This adapter joins a robot's forearm to the reducer that rolls it. Heights are from the reducer's output face, positive toward the forearm.

1. Reducer output: Ø62 outside, eight M4 threads on Ø46. The fixed case around it ends at -6 mm.
2. Forearm: rear face at +5 mm, with a Ø80 bore 6 mm deep. Its six M5 screws come from the front on Ø124, at 0°, ±22°, 180° and 180 ± 22°.
3. A fixed Ø18 cable tube passes through the middle to +14 mm. An 18 x 30 x 7 lip seal must keep grease behind the adapter.
4. Load: 55 N m peak torque and 75 N m bending.
5. Outside diameter: 140 mm at most.
6. A Ø4 gauge hole in the rim marks zero. Its centre is at 0 mm, 90° clockwise from the 0° screw as seen from the forearm. A two-pin gauge joins it to a hole in the elbow's fixed case at -15 mm.

Thirty are needed each year.

Everything that must run true here is round and shares one axis, so the ring is turned from 6061-T6; its holes are then drilled and tapped on the mill.

A Ø62 recess, 5 mm deep, centres it on the output. Its rear face thus lies at -5 mm and clears the fixed case by 1 mm. In front, a spigot 5 mm high enters the forearm's 6 mm bore, so the faces meet before the spigot bottoms.

The disc is Ø136 and 10 mm thick, which gives the M5 x 25 screws, after the forearm's 16 mm flange, 9 mm of thread, or 1.8 times their diameter. The M4 heads are sunk 4 mm, flush with the spigot, and leave 6 mm of metal under them. At 55 N m each M4 carries 55 / (8 x 0.023) = 300 N.

The lip seal sits in a Ø30 bore, 7.5 mm deep, against a 2.5 mm shoulder. The shoulder's Ø26 hole stays clear of the fixed tube. The seal shuts only the gap round the tube, so the recess is set on the output with flange sealant; otherwise grease could creep between the faces and out past the M4 screws.

The part in CadQuery (millimetres):

```python
"""The ring between reducer and forearm. The reducer's output face lies at z = 179, z points to the forearm, and x to the forearm's 0 degree screw."""

import math
import cadquery as cq

CLEAR = 4.5  # M4
COUNTERBORE = 8
LEAD_IN = 0.5  # chamfer on seats and spigots
PLAY = 0.04  # a pilot's clearance, taken off the spigot
FORE_L = 660

J4_UNIT_OUTPUT, J4_UNIT_OUTPUT_Z = 62, 19
J4_UNIT_OUTPUT_PCD, J4_UNIT_OUTPUT_SCREWS = 46, 8
J4_SEAL = (18, 30, 7)
ZERO_HOLE = (4, 4)
FORE_BACK = -476
FORE_BORE = 80
FORE_PCD = 124
FORE_ANGLES = (-22, 0, 22, 158, 180, 202)  # its screws, from straight above
J4_SEAT = 160
J4_RING_D, J4_RING_T = 136, 10

J4_RING_FRONT = FORE_L + FORE_BACK
J4_RING_BACK = J4_RING_FRONT - J4_RING_T
J4_RING_TOP = J4_RING_FRONT + 5
J4_OUTPUT_X = J4_SEAT + J4_UNIT_OUTPUT_Z
J4_SEAL_X = J4_RING_TOP - J4_SEAL[2] - LEAD_IN

output_r = J4_UNIT_OUTPUT / 2
ring_r = J4_RING_D / 2
spigot_r = (FORE_BORE - PLAY) / 2
seal_r = J4_SEAL[1] / 2

# The turned outline, as points (radius, z)
J4_RING = [
    (13, J4_OUTPUT_X),
    (output_r, J4_OUTPUT_X),
    (output_r, J4_RING_BACK + LEAD_IN),
    (output_r + LEAD_IN, J4_RING_BACK),
    (ring_r - LEAD_IN, J4_RING_BACK),
    (ring_r, J4_RING_BACK + LEAD_IN),
    (ring_r, J4_RING_FRONT - LEAD_IN),
    (ring_r - LEAD_IN, J4_RING_FRONT),
    (spigot_r, J4_RING_FRONT),
    (spigot_r, J4_RING_TOP - LEAD_IN),
    (spigot_r - LEAD_IN, J4_RING_TOP),
    (seal_r + LEAD_IN, J4_RING_TOP),
    (seal_r, J4_RING_TOP - LEAD_IN),
    (seal_r, J4_SEAL_X),
    (13, J4_SEAL_X),
]
body = cq.Workplane("XZ").polyline(J4_RING).close().revolve(360, (0, 0), (0, 1))

# Counterbored screws into the reducer's output
body = (
    body.copyWorkplane(cq.Workplane("XY", origin=(0, 0, J4_RING_TOP)))
    .polarArray(J4_UNIT_OUTPUT_PCD / 2, 180 / J4_UNIT_OUTPUT_SCREWS, 360, J4_UNIT_OUTPUT_SCREWS)
    .cboreHole(CLEAR, COUNTERBORE, 4)
)

# Tapped M5 holes for the forearm's screws
fore_spots = [
    (FORE_PCD / 2 * math.cos(math.radians(a)), FORE_PCD / 2 * math.sin(math.radians(a)))
    for a in FORE_ANGLES
]
body = (
    body.copyWorkplane(cq.Workplane("XY", origin=(0, 0, J4_RING_FRONT)))
    .pushPoints(fore_spots)
    .hole(5)
)

# Zero hole in the rim, with the drill's cone at its end
zero_r = ZERO_HOLE[0] / 2
zero_floor = -ring_r + ZERO_HOLE[1]
zero_hole = (
    cq.Workplane("XY", origin=(0, 0, J4_RING_FRONT - J4_RING_T / 2))
    .polyline([
        (0, -ring_r),
        (zero_r, -ring_r),
        (zero_r, zero_floor),
        (0, zero_floor + zero_r * math.tan(math.radians(31))),
    ])
    .close()
    .revolve(360, (0, 0), (0, 1))
)

result = body.cut(zero_hole)
```
